- Rotor of a vane air motor, which also drives a planetary gear.
- Datum: rear face of the 38 mm long cylinder; distances run forward.
- Cylinder bore 26.32 mm, its axis 1.6 mm below the rotor's. Flat plates close both ends.
- Bearings 6 x 19 x 6 at -8.5 to -2.5 mm and at 40.5 to 46.5 mm. The plates' holes between them and the cylinder are 7.6 mm.
- Five laminate vanes, 2 mm thick, 37.8 mm long and 8.4 mm high. Bevels on their inner edge, 5 mm long, reduce the height to 6.4 mm at the ends.
- Three planets of 24 teeth, module 0.5, profile shift -0.4, on 8.25 mm radius, from 50.4 to 58 mm. The front bearing goes on over the gear teeth.
- 15,000 rpm both ways; 0.68 Nm at stall; oiled air.
- 4,000 a year.

Body, journals and sun gear are one piece of 42CrMo4, hardened through and ground. A separate pinion would need a joint inside a 6 mm journal.

The body is 23 mm across, which leaves 0.06 mm to the cylinder at the closest line, and it stops 0.05 mm short of each plate. Collars of 7.4 mm set the bearings' distance.

The planets' radius gives the sun 9 teeth (2 x 8.25/0.5 - 24). A shift of +0.4 matches the planets and strengthens the small teeth. Their tips lie at 5.85 mm, so the bearing passes over.

Behind them a 3.6 mm neck, 3.9 mm long, gives room for a small hob, up to about 12 mm across. It is the weakest section: 0.68 Nm makes 74 N/mm² in shear (16T/πd³).

The slots are 2.1 mm wide and reach down to 2.9 mm radius. A 40 mm saw cuts them and runs out upward, so at the end faces their floor is at 4 mm, clear of the collars. The vanes' bevels follow that rise.

The model, in CadQuery:

```python
"""Rotor."""

from math import acos, cos, degrees, pi, radians, sin, tan
import cadquery as cq

CLEAR = 0.2
EDGE = 0.3
B626 = (6, 19, 6)
K5 = 0.005
DISC_FITTED = 1.3
FLOOR_Y = 47
GASKET_T = 0.5
PLATE_T = 8.5
CYLINDER_L = 38
ROTOR_D = 23
END_PLAY = 0.05
COLLAR_D = 7.4
VANES = 5
SLOT_W, SLOT_ROOT, SLOT_RUN, SAW_D = 2.1, 2.9, 25, 40  # the slots run out with the saw, above the collars
MODULE = 0.5
SUN = 9
SHIFT = 0.4
BACKLASH = 0.03
SUN_D = 5.85
SPACER_T = 2.2
BUSH_L = 8
REAR_PLATE_Y = FLOOR_Y - GASKET_T
CYLINDER_Y = REAR_PLATE_Y - PLATE_T
DISC_Y = CYLINDER_Y - CYLINDER_L - PLATE_T
SPACER_Y = DISC_Y - DISC_FITTED
RING_Y = SPACER_Y - SPACER_T
BUSH_Y = RING_Y - CLEAR


def steps(*lengths, start=0):
    """Corners (diameter, z) of a turned outline. A step: diameter, z at its end, chamfers at its start and end."""
    corners = []
    for d, end, first, last in ((*step, 0, 0)[:4] for step in lengths):
        corners += [(d - 2 * first, start), (d, start + first), (d, end - last), (d - 2 * last, end)]
        start = end
    return list(dict.fromkeys(corners))


def section(outside):
    """Half section of a round piece, to be revolved about z."""
    points = [(d / 2, z) for d, z in outside]
    return cq.Workplane("XZ").polyline(points + [(0, outside[-1][1]), (0, outside[0][1])]).close()


def polar(radius, angle):
    return radius * cos(radians(angle)), radius * sin(radians(angle))


def gear(teeth, shift, tip_d, z, thinner=BACKLASH):
    """Outline of a 20 degree involute wheel with a tooth on the x axis."""
    pressure = radians(20)
    base = MODULE * teeth / 2 * cos(pressure)
    root = MODULE * (teeth - 2.5 + 2 * shift) / 2
    half = (pi / 2 + 2 * shift * tan(pressure) - thinner / MODULE) / teeth + tan(pressure) - pressure
    radii = [root + (tip_d / 2 - root) * k / 5 for k in range(6)]
    rolls = [acos(min(base / r, 1)) for r in radii]
    flank = [(r, degrees(half - tan(roll) + roll)) for r, roll in zip(radii, rolls)]
    pitch = 360 / teeth
    outline = cq.Workplane("XY", origin=(0, 0, z)).moveTo(*polar(root, -flank[0][1]))
    for at in (k * pitch for k in range(teeth)):
        rise, fall = [polar(r, at - a) for r, a in flank], [polar(r, at + a) for r, a in flank[::-1]]
        outline = (
            outline.spline(rise[1:], includeCurrent=True)
            .threePointArc(polar(tip_d / 2, at), fall[0])
            .spline(fall[1:], includeCurrent=True)
            .threePointArc(polar(root, at + pitch / 2), polar(root, at + pitch - flank[0][1]))
        )
    return outline.close()


VANE_TURNS = [360 / VANES * k for k in range(VANES)]
WEB, JOURNAL = PLATE_T - B626[2], B626[0] + K5
PINION_Z, PINION_END = CYLINDER_Y - BUSH_Y + CLEAR, CYLINDER_Y - BUSH_Y + BUSH_L - CLEAR
ROTOR_OUTSIDE = steps((JOURNAL, -WEB, EDGE), (COLLAR_D, END_PLAY), (ROTOR_D, CYLINDER_L - END_PLAY), (COLLAR_D, CYLINDER_L + WEB),
                      (JOURNAL, CYLINDER_L + PLATE_T, 0, EDGE), (MODULE * (SUN - 2.5 + 2 * SHIFT) - 0.05, PINION_Z), start=EDGE - PLATE_T)

rotor = section(ROTOR_OUTSIDE).revolve(360, (0, 0, 0), (0, 1, 0))
rotor = rotor.union(gear(SUN, SHIFT, SUN_D, PINION_Z).extrude(PINION_END - PINION_Z))

slot = (
    cq.Workplane("XZ")
    .center(SLOT_ROOT + SAW_D / 2, CYLINDER_L / 2)
    .slot2D(SLOT_RUN + SAW_D, SAW_D, 90)
    .extrude(SLOT_W / 2, both=True)
)
for turn in VANE_TURNS:
    rotor = rotor.cut(slot.rotate((0, 0, 0), (0, 0, 1), turn))

result = rotor
```
